I need the axle for a small drone motor that turns at up to 26,000 rpm. The propeller pulls it upward with 1 N, and it must not creep out of its bearings.

Take the lower bearing's bottom face as zero. Two ball bearings of 2 mm bore stand at 0 to 2.5 and 6.2 to 8.7 mm; the shaft is slid in by hand from above and stays free in both inner rings. A wave washer, 0.15 mm high as fitted, lies on the upper one and has to be held down. Under the lower one come a 0.2 mm shim and a DIN 6799 clip, size 1.5, 0.4 mm thick. The rotor's aluminium cap is bonded on from 9.5 to 11.8 mm and needs a definite stop. Above it the propeller is centred by a 1.52 mm hole, 3.8 mm deep.

Quantity: 1,200 a year, in damp and soot.

Free inner rings can creep round on the shaft, so its surface must resist wear as well as damp. That points to 420 stainless, turned, hardened and then ground.

The journal is 1.99 mm, a slip fit in the 2 mm bearings. A 3 mm shoulder runs from 8.85 to 9.5 mm and does two jobs: its lower face holds the wave washer at 0.15 mm and its upper face stops the cap. At the other end, a groove 1.5 mm in diameter and 0.5 mm wide takes the clip, with 0.8 mm of shaft left beyond it. Thrust goes from the shaft through clip and shim into the lower bearing. The distance from shoulder to groove sets the preload, so this is the length to hold closely.

The top steps down to a 1.5 mm pilot that stands 2.8 mm above the cap, short of the bottom of the propeller's hole. Both ends have a 0.15 mm chamfer for assembly. The whole shaft is 16 mm long.

The part in build123d (millimetres):

```python
"""Shaft. Journal, shoulder, seat and pilot. The length from the shoulder to the clip's groove sets the wave washer's squeeze.
z = 0 is the shaft's lower end, 1.4 below the lower bearing's bottom face."""

from build123d import *

ON_END = (Align.CENTER, Align.CENTER, Align.MIN)
COLUMN_Z = 8.7
BEARING_BORE = 2
CAP_Z = 9.5
SHAFT_D, SHAFT_Z, SHAFT_L = BEARING_BORE - 0.01, -1.4, 16  # a slip fit in both bearings
SHOULDER_D, WAVE_H = 3, 0.15  # the wave washer as fitted, between the upper bearing and the shaft's shoulder
SHOULDER_Z = COLUMN_Z + WAVE_H
PILOT_D, PILOT_L = 1.5, 2.9  # the pilot centres the propeller
SHIM_T = 0.2
CLIP_T = 0.4
GROOVE_D = 1.5
GROOVE_W = 0.5
CLIP_Z = -SHIM_T - CLIP_T
LEAD_IN = 0.15

with BuildPart() as shaft:
    Cylinder(SHAFT_D / 2, SHAFT_L - PILOT_L, align=ON_END)
    Cylinder(PILOT_D / 2, SHAFT_L, align=ON_END)
    with Locations((0, 0, SHOULDER_Z - SHAFT_Z)):
        Cylinder(SHOULDER_D / 2, CAP_Z - SHOULDER_Z, align=ON_END)
    ends = shaft.edges().filter_by(GeomType.CIRCLE).sort_by(Axis.Z)
    chamfer([ends[0], ends[-1]], LEAD_IN)
    with BuildSketch(Plane.XY.offset(CLIP_Z - SHAFT_Z)):
        Circle(SHAFT_D)
        Circle(GROOVE_D / 2, mode=Mode.SUBTRACT)
    extrude(amount=GROOVE_W, mode=Mode.SUBTRACT)

result = shaft.part
```
